A guide roller sits between two 12 mm plates, 80 mm apart, and this pin carries it and must also shift it by at least 0.5 mm toward or away from its track. From the lower plate's top face, the pin passes a 14 mm hole below and a 24 mm hole from 80 to 92 mm above, with both holes on one axis; between them it holds a stack 79.6 mm long, made up of two 20 mm bore ball bearings and their spacers, which an M12 nut and a 2.5 mm washer clamp from underneath. The roller's 3.5 kN reaches the pin at heights of 18 and 62 mm. 200 are made a year, for indoor use.

Turning the pin is the simplest way to move the roller, so the bearing journal is offset by 1 mm from the two ends that sit in the plates. Half a turn moves the roller 2 mm at most, and two 4 mm holes in the top take a pin spanner.

The journal is 19.98 mm for a slip fit in the bearings. The collar above it is 23.95 mm, large enough to cover the offset journal and form a shoulder all round. The journal starts 1 mm above the lower plate, so the nut pulls the shoulder down on the stack and not on the plate.

Each bearing passes on 1.75 kN about 24 mm from its plate: 42 N·m, or some 53 MPa in the journal. I turn the pin from tempered 42CrMo4, with the journal cut in offset jaws.

CAD program (CadQuery, mm):

```python
"""Roller pin. The roller's journal is off centre: turning the pin sets it against the track."""

import cadquery as cq

PIN_D = 20
SLIP_FIT = 0.02
ROLLER_H = 56
ECCENTRIC = 1
YOKE_T = 12
YOKE_GAP = 80
PIN_COLLAR, PIN_TAIL, PIN_THREAD = 24, 14, 12
PIN_FOOT, PIN_RELIEF = -27, (9.5, -13, -10)
SPACER_L = 11.8
ROLLER_STACK = ROLLER_H + 2 * SPACER_L
EDGE = 0.5

JOURNAL_FOOT = 1  # clear of the yoke, so that the nut clamps the bearings
PIN_TOP = YOKE_GAP + YOKE_T
relief_d, relief_z0, relief_z1 = PIN_RELIEF

thread = (
    cq.Workplane("XY", origin=(0, 0, PIN_FOOT))
    .circle(PIN_THREAD / 2)
    .extrude(relief_z0 - PIN_FOOT)
    .edges("<Z")
    .chamfer(EDGE)
)
relief = (
    cq.Workplane("XY", origin=(0, 0, relief_z0))
    .circle(relief_d / 2)
    .extrude(relief_z1 - relief_z0)
)
tail = (
    cq.Workplane("XY", origin=(0, 0, relief_z1))
    .circle((PIN_TAIL - 0.05) / 2)
    .extrude(JOURNAL_FOOT - relief_z1)
    .edges("<Z")
    .chamfer(EDGE)
)
journal = (
    cq.Workplane("XY", origin=(ECCENTRIC, 0, JOURNAL_FOOT))
    .circle((PIN_D - SLIP_FIT) / 2)
    .extrude(ROLLER_STACK - JOURNAL_FOOT)
)
collar = (
    cq.Workplane("XY", origin=(0, 0, ROLLER_STACK))
    .circle((PIN_COLLAR - 0.05) / 2)
    .extrude(PIN_TOP - ROLLER_STACK)
    .edges(">Z")
    .chamfer(EDGE)
)
spanner_holes = (  # for a pin spanner
    cq.Workplane("XY", origin=(0, 0, PIN_TOP))
    .pushPoints([(0, -7), (0, 7)])
    .circle(4 / 2)
    .extrude(-6)
)

result = thread.union(relief).union(tail).union(journal).union(collar).cut(spanner_holes)
```
